Please design the piece that joins a small camera head to its hinge. Heights and distances are from the hinge axis.

The foot's two ears are 18 mm apart inside, with an M2.5 screw through them. Two rubber washers (6 outside, 2.7 bore, 2 thick) between your part and the ears give the friction and should be squeezed by about 15 %. Cradles of 4.1 mm radius, 6.5 to 7.9 mm either side of the middle, guide your part in. Between them, two rails 4.5 mm below the axis, 2.8 to 4.6 mm ahead and behind, serve as end stops at 30 degrees each way.

The head's floor is 2 mm thick with its underside 13 mm up. Its slot, 4.7 x 17.4 mm, is centred 3 mm ahead of the axis and split between two shells. A finger may push with 5 N, 55 mm up. One per robot, 2,000 a year.

The neck is one ABS moulding, parted across the middle of its hinge barrel. The barrel has a 4 mm radius to drop into the cradles and is 17 mm long, which leaves 0.5 mm to each ear. Each washer is pressed into a 5.9 mm pocket, 1.2 mm deep, so 0.8 mm stands out and is squeezed by 0.3 mm: 15 % of its thickness.

For the end stops, two heels reach out 6.2 mm from the axis. After 30 degrees one of them comes down to 4.5 mm below the axis and lands on its rail.

A post 4.5 mm thick rises through the head's slot. A 5 N push bends it by only about 4 MPa. A collar below the head's floor and a flange above it leave 2.3 mm between them, so the two shells close round the post and can't lift off.

The model, in build123d:

```python
"""Camera neck. Z is the hinge's axis, X the view and Y up. A collar and a flange take the head's wall between them; the neck is glued into the front shell."""

from itertools import pairwise
from math import acos, cos, radians, sin, tan
from build123d import *

CUT = Mode.SUBTRACT
M25_CLEAR = 2.7
DRAFT = 1
TILT_RANGE = 30
SEAM_X = 3
HEAD_BOTTOM = 13
SHELL_WALL = 2
NECK_HALF, NECK_T, NECK_PLAY, NECK_DRAFT, BARREL_R = 8.5, 4.5, 0.2, 0.6, 4
COLLAR_W, COLLAR_T, NECK_FLANGE_W, NECK_FLANGE_T = 9, 2.5, 7.5, 2  # the flange lies inside the head
SADDLE = 4.5
HEEL_R = 6.2
HEEL_HALF = 6.2
WASHER_D = 6
WASHER_GRIP = 0.1
WASHER_SUNK = 1.2


def rods(d, z0, z1, spots=((0, 0),), mode=Mode.ADD, on=Plane.XY):
    with Locations([on * Pos(x, y, (z0 + z1) / 2) for x, y in spots]):
        Cylinder(d / 2, abs(z1 - z0), mode=mode)


def cones(d, z0, z1, spots=((0, 0),), mode=Mode.ADD, on=Plane.XY):
    """Drafted pins: d across at z0, narrowing toward z1."""
    ends = d / 2, d / 2 - abs(z1 - z0) * tan(radians(DRAFT))
    with Locations([on * Pos(x, y, (z0 + z1) / 2) for x, y in spots]):
        Cone(*(ends if z1 > z0 else ends[::-1]), abs(z1 - z0), mode=mode)


def profile(corners, on=Plane.XY):
    """A polygon; a corner's third number is its radius."""
    points = [c[:2] for c in corners]
    if sum(a[0] * b[1] - a[1] * b[0] for a, b in pairwise(points + points[:1])) < 0:
        points.reverse()
    with BuildSketch(on) as sketch:
        Polygon(*points, align=None)
        for x, y, *radius in corners:
            if radius and radius[0]:
                fillet(sketch.vertices().sort_by_distance((x, y, 0))[0], radius[0])
    return sketch.sketch


heel = acos(SADDLE / HEEL_R) + radians(TILT_RANGE)
heel_x, heel_y, rear, front = HEEL_R * sin(heel), -HEEL_R * cos(heel), SEAM_X - NECK_T / 2, SEAM_X + NECK_T / 2
under, over, r = HEAD_BOTTOM - NECK_PLAY / 2, HEAD_BOTTOM + SHELL_WALL + NECK_PLAY, BARREL_R
with BuildPart() as neck:
    with BuildSketch():
        Circle(r)
        add(profile([(rear, 0), (r - 0.5, -1), (front, r), (front, over), (rear, over)]))
        with Locations((SEAM_X, under - COLLAR_T / 2)):
            Rectangle(COLLAR_W, COLLAR_T)
        with Locations((SEAM_X, over + NECK_FLANGE_T / 2)):
            Rectangle(NECK_FLANGE_W, NECK_FLANGE_T)
    extrude(amount=NECK_HALF, taper=NECK_DRAFT)
    extrude(profile([(-heel_x, heel_y), (0, 0.5 - r), (heel_x, heel_y), (r, r / 2), (1 - r, r / 2)]), HEEL_HALF, taper=NECK_DRAFT)
    cones(M25_CLEAR + 0.25, NECK_HALF, 0, mode=CUT)
    rods(WASHER_D - WASHER_GRIP, NECK_HALF - WASHER_SUNK, NECK_HALF, mode=CUT)
    mirror(about=Plane.XY)

result = neck.part
```
